A small folding blade to cut the foil on wine bottles, 200,000 a year. Origin at its pivot, handle upright, x toward the belly, y toward the head.

The pivot pin is 3.2 mm across, between plates 3.1 mm apart; spacers will fill what the blade leaves. The blade folds into a 4 mm wide slot in the handle's back, which ends 45 mm headward of the pivot. The back surface lies 10 mm behind the pivot at y = 16 and 12 mm behind it at y = 40. The edge must be covered when shut, yet fingers must find something to pull.

A spring presses on the belly side. Its free face is 2.85 mm from the pivot, square to a line 24° headward of the belly direction, and its tip ends 3.3 mm tailward of that line. It may be lifted 1.6 mm. A 3.2 mm pin at (−3.0, 8.0) can stop the shut blade, and the spring's tip the open one. It should open about 170° and take 1.4 N m in cutting. Wet use.

Cutting foil needs a short, hard edge and a firm click. The blade is stainless 420, 1.5 mm thick, blanked, hardened to 53 HRC and then ground. It reaches 45 mm from the pivot.

The round tang has two flats 3.5 mm from the pivot, which lift the spring 0.65 mm. They are turned 4° and 2° away from the spring's face in the shut and open positions, so the spring presses the blade onto its stop each time. Shut, a straight kick behind the edge lands on the pin. Open, 170° on, a shoulder meets the spring's tip, and cutting presses it there. There is no lock against folding.

The edge is hollowed to an 80 mm radius and lies about 2.4 mm inside the handle. The spine stands about 3 mm proud for the fingers. A single 30° bevel carries 11 shallow teeth, 0.35 mm deep, that catch the foil; a formed wheel can grind both. The 3.3 mm bore has 1.85 mm of metal at the flats.

The model, in OpenSCAD:

```openscad
// Foil knife.

$fn = 96;

KNIFE_OPEN = 170;
PLAY = 0.1;
JOURNAL_D = 3.2;
CAM = 3.5;  // the tang has its two detent flats so far from the pivot, and its corners so round
CAM_R = 1.3;
SPINE = [[-7, 2.5], [-11.3, 14.5], [-15.9, 35.3]];
SPINE_RADII = [20, 60, 16];
BLADE_T = 1.5;
TANG_R = 4.35;
FLAT_ANGLES = [28, 22 - KNIFE_OPEN];  // each flat is relieved, so that the spring presses the blade onto its stop
KICK = [[-4.5, 6.5], [0, 3.9]];
SHOULDER_W = 2;
HOLLOW_AT = [70.5, 41];
HOLLOW_R = 80;
HOLLOW_ENDS = [177, 198.5];
BEVEL = 30;
BEVEL_ENDS = [175, 197.5];
TEETH = 11;
TOOTH_R = 1.3;
TOOTH_DEPTH = 0.35;
TEETH_FROM = 180.5;
TEETH_SPAN = 14.5;
LEAF_END = 3.3;
TIP_CORNER = 0.5;

ARC_STEPS = 64;
eps = 0.01;


function around(r, angle, centre = [0, 0]) = centre + r * [cos(angle), sin(angle)];

function leaning(x, y, angle) =
    [x * cos(angle) - y * sin(angle), x * sin(angle) + y * cos(angle)];

function unit(v) = v / norm(v);

function arc(r, from, to, centre) =
    [for (k = [0:ARC_STEPS]) around(r, from + (to - from) * k / ARC_STEPS, centre)];

// the arc that rounds corner b on the way from a to c
function rounded(a, b, c, r) =
    let (
        u = unit(a - b),
        v = unit(c - b),
        half = acos(u * v) / 2,
        centre = b + unit(u + v) * r / sin(half),
        start = b + u * r / tan(half) - centre,
        from = atan2(start.y, start.x),
        turn = -sign(cross(u, v)) * (180 - 2 * half)
    )
    arc(r, from, from + turn, centre);


module tang() {
    offset(r = CAM_R) offset(delta = -CAM_R)
        difference() {
            circle(TANG_R);
            for (angle = FLAT_ANGLES)  // detents, shut and open
                rotate(angle)
                    translate([CAM, -TANG_R])
                        square([TANG_R, 2 * TANG_R]);
        }
}

module stop() {
    rotate(FLAT_ANGLES[1])
        translate([0, -LEAF_END - eps])
            square([CAM, LEAF_END + eps]);
}

module blade() {
    tip = around(HOLLOW_R, HOLLOW_ENDS[0], HOLLOW_AT);
    shoulder = [for (x = [0, CAM + SHOULDER_W]) leaning(x, -LEAF_END, FLAT_ANGLES[1])];  // open, it meets the spring's end

    corners = concat(shoulder, SPINE, [tip]);
    radii = concat([TIP_CORNER], SPINE_RADII);

    // the tip's round touches both the spine and the hollow
    u = unit(tip - SPINE[2]);
    q = tip + TIP_CORNER * [u.y, -u.x] - HOLLOW_AT;
    back = q * u + sqrt(pow(q * u, 2) - q * q + pow(HOLLOW_R + TIP_CORNER, 2));
    tip_centre = q - back * u;  // from the hollow's centre
    tip_angle = atan2(tip_centre.y, tip_centre.x);

    polygon(concat(
        KICK,
        [shoulder[0]],
        [for (i = [0:len(radii) - 1])
            each rounded(corners[i], corners[i + 1], corners[i + 2], radii[i])],
        arc(TIP_CORNER, atan2(u.y, u.x) + 90, tip_angle - 180, HOLLOW_AT + tip_centre),
        arc(HOLLOW_R, tip_angle, HOLLOW_ENDS[1], HOLLOW_AT)
    ));
}

module knife_blank() {
    linear_extrude(BLADE_T, center = true)
        difference() {
            // rounds the inner corners at the kick and the stop
            offset(r = -TIP_CORNER) offset(delta = TIP_CORNER)
                union() {
                    tang();
                    stop();
                    blade();
                }
            circle(d = JOURNAL_D + PLAY);
        }
}

module bevel() {
    translate([HOLLOW_AT.x, HOLLOW_AT.y, -BLADE_T / 2])
        rotate(BEVEL_ENDS[0])
            rotate_extrude(angle = BEVEL_ENDS[1] - BEVEL_ENDS[0], $fn = 1440)
                polygon([
                    [HOLLOW_R - BLADE_T, -BLADE_T * tan(BEVEL)],
                    [HOLLOW_R + 2 * BLADE_T / tan(BEVEL), 2 * BLADE_T],
                    [HOLLOW_R - BLADE_T, 2 * BLADE_T]
                ]);
}

module teeth() {
    for (k = [0:TEETH - 1])
        translate(around(HOLLOW_R + TOOTH_DEPTH - TOOTH_R, TEETH_FROM + TEETH_SPAN * k / (TEETH - 1), HOLLOW_AT))
            cylinder(
                h = BLADE_T + 2 * eps,
                r1 = TOOTH_R - eps / tan(BEVEL),
                r2 = TOOTH_R + (BLADE_T + eps) / tan(BEVEL),
                center = true
            );
}

difference() {
    knife_blank();
    bevel();
    teeth();  // the gullets are ground into the bevel
}
```
